A stone grapple hangs from an excavator's quick coupler by two cross pins. This part is one of the two uprights that carry those pins above a round deck.
- Datum: slew axis x = 0, deck surface z = 0.
- Pins at x = -10 and x = 225, both at z = 166.5. Each sits in a welded collar, 65 mm outside, with a 57 mm spigot through the upright.
- The uprights' inner faces are 180 mm apart.
- Foot: stands on the deck, 90 to 110 mm from the centre plane. Washers of the deck's bolts begin 201 mm from the slew axis.
- Two hoses of up to 20 mm, or their bent ends, cross it near x = 24, z = 57, and need about 90 x 70 mm.
- Loads: 28 kN at either pin in any direction in the plane, and 54 kN up or down through the foot when the grapple is shoved sideways.
- Outdoors, in mud and rain. 600 a year.

Everything here lies in one plane, so the upright is a flat profile cut from 20 mm S355, welded to the deck and painted. At 600 a year a cut profile needs no tooling.

The foot runs from x = -127 to x = 160. Its rear outer corner is then 194 mm from the slew axis, just inside the bolt washers at 201 mm.

The collar holes are 57.6 mm. A lobe of 62 mm radius surrounds the front pin and one of 52 mm the rear. The rear one leaves 23 mm of plate round the hole, so 28 kN over two such sections gives 30 MPa.

A 100 x 82 mm window with 16 mm corners lets the hoses through. There is also a 52 x 30 mm slot near the front. Where slot and window lie side by side, about 157 mm of plate remains, and 54 kN over 157 x 20 mm is 17 MPa. The plate is therefore stiff rather than highly stressed.

CAD program (build123d, mm):

```python
"""Cheek: one of the two uprights, drawn flat.

x is the brief's x. y is the brief's z plus 221.5, so the deck lies at y = DECK_Z = 221.5 and the pins at y = 388.
z runs through the plate's thickness.
"""

import math
from build123d import *

PLATE = 20  # thickness of the upright, and of the deck (the flange) before it is skimmed
MAIN_SPIGOT = 57
SPIGOT_PLAY = 0.6
PILOT_H = 5
OUTER_RING_Z = 163
OUTER_RING_H = 44
SKIM = 0.5  # takes the scale off a plate where bolts and seals bear
FLANGE_T = PLATE - SKIM
FLANGE_Z = OUTER_RING_Z + OUTER_RING_H - PILOT_H
DECK_Z = FLANGE_Z + FLANGE_T
FRONT_PIN_X, MOUNT_PITCH, MOUNT_Z = -10, 235, 388
FRONT_LOBE_R, REAR_LOBE_R = 62, 52
REAR_PIN_X = FRONT_PIN_X + MOUNT_PITCH
CHEEK_FRONT, CHEEK_HEEL, CHEEK_BROW_Z = -127, 160, 370
CHEEK_NOTCH, CHEEK_SADDLE, CHEEK_WAIST = (-86, 372, 22), (125, 398, 150), (168, 300, 40)
CHEEK_WINDOW_AT, CHEEK_WINDOW = (24, 279), (100, 82, 16)
CHEEK_SLOT_AT, CHEEK_SLOT = (-87, 311), (52, 30)


def polar(radius, angle, centre=(0, 0)):
    return (centre[0] + radius * math.cos(math.radians(angle)), centre[1] + radius * math.sin(math.radians(angle)))


def outline(*corners):
    """A face through corners (x, y), or (x, y, radius) where the corner is rounded."""
    points, ends, edges = [Vector(c[0], c[1]) for c in corners], [], []
    for k, corner in enumerate(corners):
        here = points[k]
        if len(corner) == 2:
            ends.append((here, None, here))
            continue
        back, ahead = (points[k - 1] - here).normalized(), (points[(k + 1) % len(points)] - here).normalized()
        half = math.radians(back.get_angle(ahead)) / 2
        leg, rise = corner[2] / math.tan(half), corner[2] / math.sin(half) - corner[2]
        ends.append((here + back * leg, here + (back + ahead).normalized() * rise, here + ahead * leg))
    for k, (start, middle, end) in enumerate(ends):
        if (start - ends[k - 1][2]).length > 1e-4:
            edges.append(Edge.make_line(ends[k - 1][2], start))
        if middle is not None:
            edges.append(Edge.make_three_point_arc(start, middle, end))
    return Face(Wire(edges))


def lobe(before, centre, radius, after):
    """The two rounded corners that lead an outline anticlockwise round a pin, from one corner to the next."""
    def touch(point, side):
        dx, dy = point[0] - centre[0], point[1] - centre[1]
        return math.degrees(math.atan2(dy, dx) + side * math.acos(radius / math.hypot(dx, dy)))
    start = touch(before, 1)
    quarter = (touch(after, -1) - start) % 360 / 4
    return [(*polar(radius / math.cos(math.radians(quarter)), start + k * quarter, centre), radius) for k in (1, 3)]


MOUNT_PINS_AT = [(FRONT_PIN_X, MOUNT_Z), (REAR_PIN_X, MOUNT_Z)]


def collar_holes(centres, spigot):
    with Locations(*centres):
        Circle((spigot + SPIGOT_PLAY) / 2, mode=Mode.SUBTRACT)


front, rear = MOUNT_PINS_AT
with BuildPart() as cheek:
    with BuildSketch():
        add(outline((CHEEK_FRONT, DECK_Z), (CHEEK_HEEL, DECK_Z), CHEEK_WAIST, *lobe(CHEEK_WAIST, rear, REAR_LOBE_R, CHEEK_SADDLE), CHEEK_SADDLE,
                    *lobe(CHEEK_SADDLE, front, FRONT_LOBE_R, CHEEK_NOTCH), CHEEK_NOTCH, (CHEEK_FRONT, CHEEK_BROW_Z, 6)))
        with Locations(CHEEK_WINDOW_AT):
            RectangleRounded(*CHEEK_WINDOW, mode=Mode.SUBTRACT)
        with Locations(CHEEK_SLOT_AT):
            SlotOverall(*CHEEK_SLOT, mode=Mode.SUBTRACT)
        collar_holes(MOUNT_PINS_AT, MAIN_SPIGOT)
    extrude(amount=PLATE)

result = cheek.part
```
